- One of a pair of wheels in a low caster under an oil-filled radiator; some casters have a brake.
- Datum: the wheel's inner face, z outward along the axle.
- Axle: fixed 6 mm steel pin ending at z = 7.5, with a groove 5.4 mm in diameter and 1.5 mm wide centred at z = 5.
- The caster's hub, 10 mm across, ends at z = −1 and limits inward movement.
- Axle height: 19 mm above the floor. Hood: 21 mm inside radius.
- Brake: a pointed stub, 3.8 mm thick, reaches z = 3. Its centre stands 8.4 mm from the axis when free and 13.8 mm when it must lock the wheel; its point, which faces outward, reaches 11.2 mm and 16.6 mm.
- Load: 90 N, at up to 70 °C.
- The outer face is on show, with no visible fastening.
- 800,000 a year.

With the outer face on show, the wheel snaps on from inside. Its blind bore has a ring bead, 0.25 mm high, that drops into the axle's groove. The bead is kept this low so that it strips off the mould's core pin.

PA6 suits both bearing and tread. The 6.2 mm bore bears on 4.65 mm of axle: 90 / (6 × 4.65) = 3.2 MPa. The tread is 9 mm wide over its rounded edges and slightly crowned, highest at z = 3.5, so the load comes down over that bearing and does not tilt the wheel.

The inside is hollow, with a 2 mm rim and eight ribs. Near the hub the ribs lie 4.5 mm deep, so the free stub passes over them. From about 12 mm radius they rise almost to the inner face and thicken to about 1.7 mm, to lock against the stub. Their inner ends are pointed to guide it into a gap. The face is slightly domed, with the gate in a central dimple.

The model, in CadQuery:

```python
"""Wheel. The rim's inner face is z = 0."""

from math import radians, sqrt, tan
import cadquery as cq

wheel_play = 0.2
end_float = 0.3
wheel_r, tread, dome, tread_r = 19, 9, 1, 1.4
gate_d, dimple_d, dimple_depth = 1.2, 3, 0.3  # the gate's pip in the middle of the face
wheel_y, wheel_hub_r, crown, crown_z, inner_edge_r = 7, 4.5, 0.15, 3.5, 0.6
bead_h, bead_land = 0.25, 0.3  # a ring in the bore, which snaps into the axle's groove
rib_count, rib_t, rib_sunk = 8, 1.2, 4.5
rib_point_r, rib_point_length, rib_lock_t, rib_tip_r = 11.5, 1.9, 1.8, 0.25
axle_d = 6
axle_length = 29
axle_groove_at = 12
draft, least_draft, wall = 1, 0.55, 2
hub_width = 12

lean, bore_r, bore_end = tan(radians(draft)), (axle_d + wheel_play) / 2, axle_length / 2 - wheel_y + 0.6
rim_r, inside, mouth, face_z = wheel_r - wall, tread - wall, wheel_y - hub_width / 2 - end_float, tread + dome

# the tread is crowned, and runs clear of its edges
outer_edge_r = wheel_r - crown * (tread / crown_z - 1)**2
running = cq.Edge.makeThreePointArc(
    cq.Vector(wheel_r - crown, 0), cq.Vector(wheel_r, crown_z), cq.Vector(outer_edge_r, tread)
)
running_c, running_r = running.arcCenter(), running.radius()
dome_r = (outer_edge_r**2 + dome**2) / (2 * dome)
dome_c = cq.Vector(0, face_z - dome_r)


def dome_point(x):
    return (x, dome_c.y + sqrt(dome_r**2 - x**2))


# centres of the rounded edges
inner_c = cq.Vector(
    running_c.x + sqrt((running_r - inner_edge_r)**2 - (inner_edge_r - running_c.y)**2), inner_edge_r
)
between = dome_c - running_c
toward = between.normalized()
along = ((running_r - tread_r)**2 - (dome_r - tread_r)**2 + between.Length**2) / (2 * between.Length)
across = sqrt((running_r - tread_r)**2 - along**2)
outer_c = running_c + toward * along + cq.Vector(-toward.y, toward.x) * across

running_start = running_c + (inner_c - running_c).normalized() * running_r
running_end = running_c + (outer_c - running_c).normalized() * running_r
dome_start = dome_c + (outer_c - dome_c).normalized() * dome_r

# where the dimple's sides meet the dome
pip_r = gate_d / 2 + (face_z - dome_point(gate_d / 2)[1]) * 0.1 / dimple_depth
dimple_r = dimple_d / 2 - (face_z - dome_point(dimple_d / 2)[1])

wheel = (
    cq.Workplane("XZ")
    .moveTo(0, 0)
    .lineTo(inner_c.x, 0)
    .tangentArcPoint((running_start.x, running_start.y), relative=False)
    .threePointArc((wheel_r, crown_z), (running_end.x, running_end.y))
    .tangentArcPoint((dome_start.x, dome_start.y), relative=False)
    .threePointArc(dome_point(wheel_r / 2), dome_point(dimple_r))
    .lineTo(dimple_d / 2 - dimple_depth, face_z - dimple_depth)
    .lineTo(gate_d / 2 + 0.1, face_z - dimple_depth)
    .lineTo(*dome_point(pip_r))
    .threePointArc(dome_point(pip_r / 2), (0, face_z))
    .close()
    .revolve()
)
hollow_section = (
    cq.Sketch()
    .polygon([(wheel_hub_r, 0), (rim_r, 0), (rim_r - inside * lean, inside + 0.2),
              (wheel_hub_r + inside * lean, inside + dome), (wheel_hub_r, 0)])
    .vertices(">Y or >>Y[-2]")
    .fillet(0.8)
    .reset()
)
wheel = wheel.cut(cq.Workplane("XZ").placeSketch(hollow_section).revolve())

# low where the brake's stub runs free; tall where it locks, and pointed to lead it in
root_z = inside + dome + 0.1
root = cq.Plane(origin=(0, 0, root_z), xDir=(1, 0, 0), normal=(0, 0, -1))
low = (
    cq.Workplane(root)
    .center(wheel_hub_r - 0.5 + (rim_r - wheel_hub_r) / 2, 0)
    .rect(rim_r - wheel_hub_r, rib_t)
    .extrude(root_z - rib_sunk, taper=least_draft)
)
edge = [(rib_point_r + rib_point_length, rib_lock_t / 2), (rim_r + 0.5, rib_lock_t / 2)]
tall_section = (
    cq.Sketch()
    .polygon([(rib_point_r, 0), *[(x, -y) for x, y in edge], *edge[::-1], (rib_point_r, 0)])
    .vertices("<X")
    .fillet(rib_tip_r)
    .reset()
)
tall = cq.Workplane(root).placeSketch(tall_section).extrude(root_z - 0.2, taper=least_draft)
rib = low.union(tall)
for i in range(rib_count):
    wheel = wheel.union(rib.rotate((0, 0, 0), (0, 0, 1), i * 360 / rib_count))

wheel = wheel.union(cq.Workplane("XY").circle(wheel_hub_r).extrude(-mouth))

# a closed, blind bore with a lead-in; its bead lies beyond the bearing
bead_z = axle_groove_at - wheel_y
bore = (
    cq.Workplane("XZ")
    .polyline([(0, -mouth), (bore_r + 0.3, -mouth), (bore_r, 0.3 - mouth), (bore_r, bead_z - 2 * bead_h),
               (bore_r - bead_h, bead_z), (bore_r - bead_h, bead_z + bead_land),
               (bore_r, bead_z + bead_land + bead_h), (bore_r, bore_end), (0, bore_end)])
    .close()
    .revolve()
)

result = wheel.cut(bore)
```
